At the end of each arm of a spraying drone, one piece joins motor to tube and houses the speed controller. Measure from where the rotor's axis crosses the arm's. The motor's foot, 44 across, sits at z = 22 on a 27 mm pilot, 2 long, with four M4 screws on a 35 circle; its three 5 mm leads drop at (-27, 17) through a grommet for a 14 mm hole. A carbon tube 35 x 32 ends at x = -47, with 4.1 mm holes in its top at -58 and -84. The controller, 56 square, lies on a cover at z = -21 held by three M3 screws on radius 38 at 0 and ±112.5°; its plugs reach z = 13, and a plug 14.3 x 21 and 28 long must pass in from the tube. A 12 mm lamp faces outward. Loads are 150 N lift and 6.5 N·m torque, in spray; 4,000 a year.

A thin housing with a tube socket, 4,000 times a year, suits die casting in A380. The pod is 88 mm across, open below for the controller, with a 3 mm deck under the motor and walls that grow with the draft from 2.45 mm at the rim to 3.55 mm at mid-height and above. The cable way is 29 mm, which passes the plug end first, 25.4 mm across its corners.

The fits and screw holes are machined. The motor's seat is faced 45 mm across and its pilot bored to 27.05. The neck is bored to 35.05 and slit for 30 mm, and four M3 screws through ears pinch it on the tube. A pinch alone could slip round under a knock, so a rib on top carries two M4 screws that reach into the tube's holes and set the rotor upright.

The lift acts 47 mm from the tube's end, only 7 N·m, so a neck wall of 3 mm is ample. The cover's screws go into bosses joined to the outer wall, which leaves the middle free for plugs and leads.

CAD program (CadQuery, mm):

```python
"""Motor mount."""

import math
import cadquery as cq

ARM_ANGLES = (45, 135, 225, 315)
DRAFT, CAST_DRAFT = 1, 2
M3_CLEAR, M4_CLEAR = 3.4, 4.5
POD_D, POD_TOP, POD_BOTTOM, POD_WALL, POD_DECK, POD_NECK_X, POD_DRAFT = 88, 22, -21, 3, 3, -47, 1.5
NECK_FROM, NECK_D, NECK_BORE, NECK_WAY_D = -96, 41, 35.05, 29
EAR_X, EAR_Y, EAR_D, EAR_H, SLIT_W, SLIT_TO = (-87.5, -77.5), 22.5, 8, 8, 2, -66
KEY_X, KEY_RIB_W = (-58, -84), 9  # two screws reach through a rib on the neck into the tube, and set the rotor upright
PILOT_BORE = 27.05
MOTOR_PCD = 35
PHASE_HOLE = (-27, 17)
SEAT_D = 45
COVER_SCREW_R, COVER_SCREW_ANGLES, COVER_BOSS_D, COVER_THREAD, COVER_DRILLED = 38, (0, 112.5, 247.5), 6, 7, 8.5
LAMP_D, LAMP_ANGLE, LAMP_Z = 12, -30, 8
CAST_STOCK = 0.4
GATE_PAD = 12
LEAD_IN = 0.6
POD_CROWN = POD_TOP + CAST_STOCK  # the motor's seat is spot-faced into it
PHASE_GROMMET_HOLE = 14


def sin(a):
    return math.sin(math.radians(a))


def cos(a):
    return math.cos(math.radians(a))


def tan(a):
    return math.tan(math.radians(a))


def polar(r, a):
    return r * cos(a), r * sin(a)


def moved_in(corners, inset):
    """The corners of an outline that runs inset further in."""
    out = []
    for k, (x, y, r) in enumerate(corners):
        here = cq.Vector(x, y)
        a = (here - cq.Vector(*corners[k - 1][:2])).normalized()
        b = (cq.Vector(*corners[(k + 1) % len(corners)][:2]) - here).normalized()
        p = here + cq.Vector(-a.y - b.y, a.x + b.x) * (inset / (1 + a.dot(b)))
        out.append((p.x, p.y, max(r - math.copysign(1, a.cross(b).z) * inset, 0.2) if r else 0))
    return out


def outline(corners, z, inset=0):
    """A wire of lines and arcs through rounded corners."""
    corners = moved_in(corners, inset)
    path, last = cq.Workplane("XY", origin=(0, 0, z)), None
    for k, (x, y, r) in enumerate(corners):
        here = cq.Vector(x, y)
        a = (cq.Vector(*corners[k - 1][:2]) - here).normalized()
        b = (cq.Vector(*corners[(k + 1) % len(corners)][:2]) - here).normalized()
        half = math.degrees(a.getAngle(b)) / 2
        start, end = here + a * (r / tan(half)), here + b * (r / tan(half))
        if last is None:
            path = path.moveTo(start.x, start.y)
        elif (start - last).Length > 1e-6:
            path = path.lineTo(start.x, start.y)
        if r:
            path = path.threePointArc(here + (a + b).normalized() * (r / sin(half) - r), end)
        last = end
    return path.close().val()


def span(x0, x1, y0, y1, r=0):
    return [(x0, y0, r), (x1, y0, r), (x1, y1, r), (x0, y1, r)]


def prism(corners, z0, z1, draft, inset=0):
    """Feature: an outline drawn from z0 to z1, narrowing by the draft."""
    wires = [outline(corners, z0, inset), outline(corners, z1, inset + abs(z1 - z0) * tan(draft))]
    return cq.Workplane(obj=cq.Solid.makeLoft(wires, True))


def rounds(spots, d, z0, z1, draft=0, plane="XY"):
    """Feature: round bosses from z0 to z1, d across at z0 and narrowing by the draft."""
    way, length = cq.Vector(0, 0, 1 if z1 > z0 else -1), abs(z1 - z0)
    if draft:
        boss = cq.Solid.makeCone(d / 2, d / 2 - length * tan(draft), length, cq.Vector(0, 0, 0), way)
    else:
        boss = cq.Solid.makeCylinder(d / 2, length, cq.Vector(0, 0, 0), way)
    return cq.Workplane(plane).workplane(offset=z0).pushPoints(spots).eachpoint(lambda loc: boss.moved(loc), True)


MIDDLE = [(0, 0)]
MOTOR_SCREWS = [polar(MOTOR_PCD / 2, a) for a in ARM_ANGLES]
COVER_SCREWS = [polar(COVER_SCREW_R, a) for a in COVER_SCREW_ANGLES]
KEY_SCREWS = [(x, 0) for x in KEY_X]
EARS = [(x, s * EAR_Y) for x in EAR_X for s in (-1, 1)]


def pod_outline():
    """A circle round the rotor's axis, drawn out toward the neck."""
    r, y = POD_D / 2, NECK_D / 2 + 1.5
    tangent = math.degrees(math.atan2(y, POD_NECK_X) - math.acos(r / math.hypot(POD_NECK_X, y)))
    x = -r * tan((tangent - 90) / 2)
    return [(r, -r, r), (r, r, r), (x, r, r), (POD_NECK_X, y, 2), (POD_NECK_X, -y, 2), (x, -r, r)]


def pod_room():
    """Feature: the controller's room, open underneath."""
    return prism(pod_outline(), POD_BOTTOM, POD_TOP - POD_DECK, POD_DRAFT, inset=POD_WALL)


def neck_core():
    """Feature: the tube's seat and the cable way as cast."""
    seat = rounds(MIDDLE, NECK_BORE - 2 * CAST_STOCK, NECK_FROM, POD_NECK_X - CAST_STOCK, DRAFT, "YZ")
    mouth = rounds(MIDDLE, NECK_BORE + 2 * LEAD_IN, NECK_FROM, NECK_FROM + 3 * LEAD_IN, 45, "YZ")
    way = rounds(MIDDLE, NECK_WAY_D, POD_NECK_X - CAST_STOCK, POD_NECK_X + 2 * POD_WALL, CAST_DRAFT, "YZ")
    return seat.union(mouth).union(way)


def lamp_place():
    return cq.Plane((*polar(POD_D / 2, LAMP_ANGLE), LAMP_Z), normal=(*polar(1, LAMP_ANGLE), 0))


under = POD_TOP - POD_DECK

mount = prism(pod_outline(), 0, POD_CROWN, POD_DRAFT).union(prism(pod_outline(), 0, POD_BOTTOM, POD_DRAFT))
mount = mount.union(
    prism(span(POD_D / 2 - POD_WALL, POD_D / 2 + 0.1, -GATE_PAD / 2, GATE_PAD / 2), 0, POD_WALL, 0.8)  # land for the gate
)
neck = (
    cq.Workplane("YZ", origin=(NECK_FROM, 0, 0))
    .circle(NECK_D / 2)
    .extrude(POD_NECK_X + 2 - NECK_FROM)
    .faces("<X")
    .chamfer(1)
)
mount = mount.union(neck).union(
    prism(span(NECK_FROM + 2, POD_NECK_X + 2, -KEY_RIB_W / 2, KEY_RIB_W / 2, 2), NECK_BORE / 2, POD_CROWN, CAST_DRAFT)
)
for z in (EAR_H, -EAR_H):
    mount = mount.union(rounds(EARS, EAR_D, 0, z, CAST_DRAFT))
    mount = mount.union(prism(span(EAR_X[0], EAR_X[1], -EAR_Y - 2, EAR_Y + 2), 0, z * 0.9, CAST_DRAFT))
mount = mount.cut(pod_room())

r, wall = COVER_BOSS_D / 2, POD_D / 2 - POD_WALL / 2
cover_boss = prism(
    [(COVER_SCREW_R - r, -r, r - 0.1), (wall, -r, 0), (wall, r, 0), (COVER_SCREW_R - r, r, r - 0.1)],
    POD_BOTTOM, under, -DRAFT,
)
for a in COVER_SCREW_ANGLES:
    mount = mount.union(cover_boss.rotate((0, 0, 0), (0, 0, 1), a))

slit = cq.Workplane("XY", origin=(NECK_FROM, 0, 0)).box(
    SLIT_TO - NECK_FROM, 2 * POD_D, SLIT_W, centered=(False, True, True)
)
mount = (
    mount.cut(neck_core())
    .cut(rounds([PHASE_HOLE], PHASE_GROMMET_HOLE + 0.2, under, POD_TOP + 1, 3))
    .cut(rounds(MIDDLE, SEAT_D, POD_TOP, POD_CROWN))
    .cut(rounds(MIDDLE, PILOT_BORE, under, POD_TOP))
    .cut(rounds(MOTOR_SCREWS, M4_CLEAR, under, POD_TOP))
    .cut(rounds(MIDDLE, NECK_BORE, NECK_FROM, POD_NECK_X, plane="YZ"))
    .cut(slit)
    .cut(rounds(EARS, M3_CLEAR, 0, EAR_H))
    .cut(rounds(EARS, 3, 0, -EAR_H))
    .cut(rounds(KEY_SCREWS, 4, 0, POD_CROWN))
    .cut(rounds(COVER_SCREWS, 3, POD_BOTTOM, POD_BOTTOM + COVER_THREAD))
    .cut(rounds(COVER_SCREWS, 2.5, POD_BOTTOM, POD_BOTTOM + COVER_DRILLED))
    .cut(rounds(MIDDLE, LAMP_D, 0, -2 * POD_WALL, plane=lamp_place()))
)

result = mount
```
